Live terminals, brushes and a turning bolt head lie open at the end of a generator's alternator and need a cover that lets cooling air in. The housing ends in a flat ring, 157 mm inside and 165 mm outside. From that ring's plane the bolt head reaches 18 mm outward on the axis, and the terminals' screws 13 mm. Two posts, 66 mm either side of the axis and about 13 mm thick, stand 25.8 mm out and are tapped M5. Air goes on through three 32 mm holes behind. The frame ends 37 mm from the ring, and cover and bolt heads, 5 mm high, must stay inside it. No finger may get in, and the material must not carry a flame. It works outdoors; 50,000 are needed a year.

An insulating, flame-retardant material keeps 120 V safe here, so the cover is injection moulded in PA6-GF30 V0. The glass fibre stiffens the narrow bars between the vents.

It is a flat cup, 165.4 mm across and 28 mm high, with walls of 2.2 mm and about 1° of draft. Its inner face lands on the posts at 25.8 mm and clears the turning bolt by 7.8 mm. With bolt heads it ends at 33 mm, inside the frame.

The vents are 26 slots, 5 mm wide with 5 mm bars between them, too narrow for a finger. They open about 62 cm², against 24 cm² for the three holes behind, so the cover doesn't throttle the air. An 8 mm rib of solid face runs down the middle, and the slots stop short of the posts, where two 5.5 mm holes take the bolts.

The model, in FreeCAD:

```python
"""End cover."""

import FreeCAD as App
import Part
from FreeCAD import Vector
from math import sqrt

END_COVER = 28
POSTS = [(-66, 0), (66, 0)]

outside = Part.makeCone(82.7, 82.2, END_COVER)
outside = outside.makeFillet(6, [e for e in outside.Edges if e.BoundBox.ZMin > END_COVER - 0.1])
inside = Part.makeCone(80.5, 80, END_COVER - 2.2)
inside = inside.makeFillet(4, [e for e in inside.Edges if e.BoundBox.ZMin > END_COVER - 2.3])
cover = outside.cut(inside)

for y in range(-60, 61, 10):  # vents
    width = min(sqrt(70**2 - (abs(y) + 3)**2), 54 if abs(y) < 15 else 70) - 4
    for x in (-width - 4, 4):
        vent = Part.makeBox(width, 5, 2.2, Vector(x, y - 2.5, END_COVER - 2.2))
        vent = vent.makeFillet(2, [e for e in vent.Edges if e.BoundBox.ZLength > 1])
        cover = cover.cut(vent)

for x, y in POSTS:
    hole = Part.makeCylinder(5.5 / 2, 2.2, Vector(x, y, END_COVER - 2.2))
    cover = cover.cut(hole)

result = cover
Part.show(result)
```
